A cleaner slides a roller brush endwise into a floor scrubber, without looking. This part closes the driven end of the brush and couples it to the drive shaft. All depths are in mm from the end of the brush's core.

- Core: PP tube, 38 outside, 34 bore, with two opposite slots in its end, 4.1 wide and 3.3 deep.
- Shaft: 12 in diameter, tip at depth 41, with a cross pin 3 in diameter and 20 long at depth 36.
- A fixed bearing housing round the shaft, 29 in diameter, reaches in to depth 17 and must not touch.
- The pin may arrive at any angle and has to engage by the push alone.
- Torque 0.57 N m, peak 1.1; up to 900 rpm; 30 N across the shaft.
- Water, detergent and grit.
- Permanently fixed in the core; 2,000 a year.

Engaging from any angle is the main problem. Inside the cup stands a hub with two pairs of helical ramps that meet in narrow points. The pin slides off a point, down 15 mm of ramp, into a slot that is about 3.2 wide where it rests.

The ramps start 92° to either side of the slot's middle, so they cut into each other and each point ends in an edge. Ramps that start at 87° leave a flat about 1.1 wide, and a pin that lands within about 4° of its middle stands there and isn't turned by the push, about one time in twenty.

The edges don't wholly meet the need. With a friction of about 0.2, a round pin still stands if it lands within 1.5 × 0.2 = 0.3 mm of an edge. That is 2.5° to either side at the bore's rim, or 5° in each half turn: one time in 36, and more often if the shaft lies off centre. The brush then stops 18 mm short. No shape of point avoids this with a round pin, so the lead engineer has to choose: either the cleaner draws the brush back, turns it a little and pushes again, or the shaft gets a pin with a sharp leading edge. Friction can't hold that pin on an edge, but it doesn't wholly meet the need either. If the shaft lies 0.5 mm off centre, square to the pin, both ends of the pin can land on the same side of the two edges, and the ramps then turn it opposite ways. It stands within 0.5 / 6.9, or 4°, to either side, and the cleaner has to try again with this pin too.

The hub's bore tapers from 13.8 at its mouth to 12.15, so it catches the shaft and then centres it. The cup is 30.5 wide at its mouth and clears the housing by at least 0.5 all round. The hub starts at depth 19, 2 mm past the housing, and the floor at 43 is 2 mm past the shaft's tip.

At 1.1 N m each side of the pin pushes with 1.1 / (2 × 0.0074) = 74 N on about 7.4 mm² of hub wall, or 10 MPa.

Glass-filled PP stands that and welds to the PP core. Two keys fit the core's slots, so the weld doesn't carry the torque alone. Every surface draws along the axis, so the mould needs no slides.

The part in CadQuery (millimetres):

```python
"""Drive cap."""

import math
import cadquery as cq

DRAFT = 0.7
ROLLER_L = 440
ROLLER_X = -8
ROLLER_ENDS = (ROLLER_X - ROLLER_L / 2, ROLLER_X + ROLLER_L / 2)
CORE_D = 38
CORE_BORE = 34
HOUSING_D = 29
DOG_X = 171
DOG_D = 12
DOG_PIN_X = 176
SEAL_X = 195.5


def lean(height, angle=DRAFT):
    return abs(height) * math.tan(math.radians(angle))


def polar(r, angle):
    return r * math.cos(math.radians(angle)), r * math.sin(math.radians(angle))


def turned(*points):
    """A profile of (diameter, z) revolved about z."""
    return cq.Workplane("XZ").polyline([(d / 2, z) for d, z in points]).close().revolve(360, (0, 0), (0, 1))


def peg(d, zs, draft):
    """A round boss or hole between two heights; its draft narrows it toward the second."""
    end_d = d - 2 * lean(zs[1] - zs[0], draft)
    return turned((0, zs[0]), (d, zs[0]), (end_d, zs[1]), (0, zs[1]))


CAP_D = CORE_BORE
CAP_FLANGE = 1.5
CAP_KEY = (4, 3)


def roller_cap(length):
    """A cup that is keyed and welded into the roller's core; z runs inward from the core's end."""
    body = turned((0, -CAP_FLANGE), (CORE_D, -CAP_FLANGE), (CORE_D - 0.06, 0), (CAP_D, 0), (CAP_D, 3), (CAP_D - 2 * lean(length - 3, 0.8), length), (0, length))
    for x in (-CORE_BORE / 2 - 0.6, CORE_BORE / 2 + 0.6):
        body = body.union(cq.Workplane("XY").center(x, 0).rect(2.4, CAP_KEY[0]).extrude(CAP_KEY[1], taper=1))
    return body


def make_drive_cap():
    """Two pairs of helical ramps meet in edges, and lead the dog's pin into its slot unless friction holds it on an edge."""
    end = ROLLER_ENDS[1]
    floor, hub, slot = end - DOG_X + 2, end - SEAL_X + 2.5, end - DOG_PIN_X - 2

    def sector(a, z):
        points = [(0, 0.5), *(polar(11.5, 90 + a * k) for k in (-1, -0.5, 0, 0.5, 1))]
        return cq.Wire.makePolygon([cq.Vector(x, y, z) for x, y in points], close=True)

    cap = (
        roller_cap(floor + 2)
        .cut(peg(HOUSING_D + 1.5, (-CAP_FLANGE, floor), 0.55))
        .union(peg(DOG_D + 5.4, (floor, hub), DRAFT))
        .cut(turned((0, hub), (DOG_D + 1.8, hub), (DOG_D + 0.7, hub + 1.2), (DOG_D + 0.15, floor), (0, floor)))
    )
    sections = [sector(92 - 20.25 * k, hub + (slot - hub) * k / 4) for k in range(5)]  # from past 90 degrees, so that no flat is left between the ramps
    ramps = cq.Workplane(obj=cq.Solid.makeLoft(sections, True))
    cap = cap.cut(ramps).cut(ramps.rotate((0, 0, 0), (0, 0, 1), 180))
    pin_slot = cq.Workplane("XY", origin=(0, 0, hub)).rect(3.3 + 2 * 0.1, 22 + 2 * 0.1).extrude(slot + 5 - hub, taper=0.55)
    return cap.cut(pin_slot)


result = make_drive_cap()
```
